An oscillating knife turns to follow its path while its crank case stands still above it. Design the piece that joins the case to the bearings between them.

- Datum: the tool axis, with z = 0 at the bearing shoulder on the turning barrel.
- Two bearings, 17 x 26 x 5 mm, run on the barrel's 17 mm neck. The lower one stands on the shoulder. A nut, 23 mm across, presses on the upper one at z = 16 and ends at z = 20.
- The crank case is 40 mm square. Its underside is at z = 10, with a 32 mm bore upwards from there. M4 set screws reach in at z = 15 from two sides.
- A clamping nut, 55 mm across, turns below z = −2.5. It rises 6 mm as it is unscrewed; the opening in its top is 41 mm.
- Load: about 157 N up and down, 300 times a second; the barrel turns at up to 1000 rpm.
- 200 a year.

Preload decides the inside. The nut pushes the inner rings towards each other, so the outer rings need something solid between them. A rib 6 mm long, bored to 23.5 mm, separates the bearings: 16 less two widths of 5. Each bearing presses in from its own end, into a seat 0.01 mm under its 26 mm size.

Outside there are two diameters. The lower part is 40 mm, as wide as the case, and its top face carries the case at z = 10. Above it a 31.96 mm spigot enters the 32 mm bore and centres the case. The set screws grip this spigot. Its wall is 3 mm there and surrounds the upper bearing, so they must be tightened gently.

The collar runs from z = −1 to 19, which leaves 1.5 mm over the clamping nut. As the nut is unscrewed, its 41 mm opening slips up round the 40 mm part, with 0.5 mm to spare all round, so this part must not grow wider.

All surfaces are round, so it is turned from 6061 in two chuckings. The alloy keeps the head light. It is anodised.

CAD program (CadQuery, mm):

```python
"""Neck collar, about the tool axis. The barrel's bearing shoulder, z = 0 in the brief, is at z = 254 here."""

import cadquery as cq

LEAD_IN = 0.5
SEAT_FIT = 0.01  # M7 housings lie so much under a bearing's size
NECK_BEARING, NECK_BEARING_Z = (17, 26, 5), (254, 265)  # 6803
CASE_W = 40
CASE_Z = 264

seat, (low, high) = NECK_BEARING[1] - SEAT_FIT, NECK_BEARING_Z
bottom, top = low - 1, CASE_Z + 9

# Half section as (radius, z), with the chamfers drawn in
profile = [
    (seat / 2 + LEAD_IN, bottom),
    (CASE_W / 2 - 1, bottom),
    (CASE_W / 2, bottom + 1),
    (CASE_W / 2, CASE_Z - LEAD_IN),
    (CASE_W / 2 - LEAD_IN, CASE_Z),
    (31.96 / 2, CASE_Z),
    (31.96 / 2, top - LEAD_IN),
    (31.96 / 2 - LEAD_IN, top),
    (seat / 2 + LEAD_IN, top),
    (seat / 2, top - LEAD_IN),
    (seat / 2, high),
    (23.5 / 2, high),
    (23.5 / 2, low + NECK_BEARING[2]),
    (seat / 2, low + NECK_BEARING[2]),
    (seat / 2, bottom + LEAD_IN),
]

result = cq.Workplane("XZ").polyline(profile).close().revolve(360, (0, 0, 0), (0, 1, 0))
```
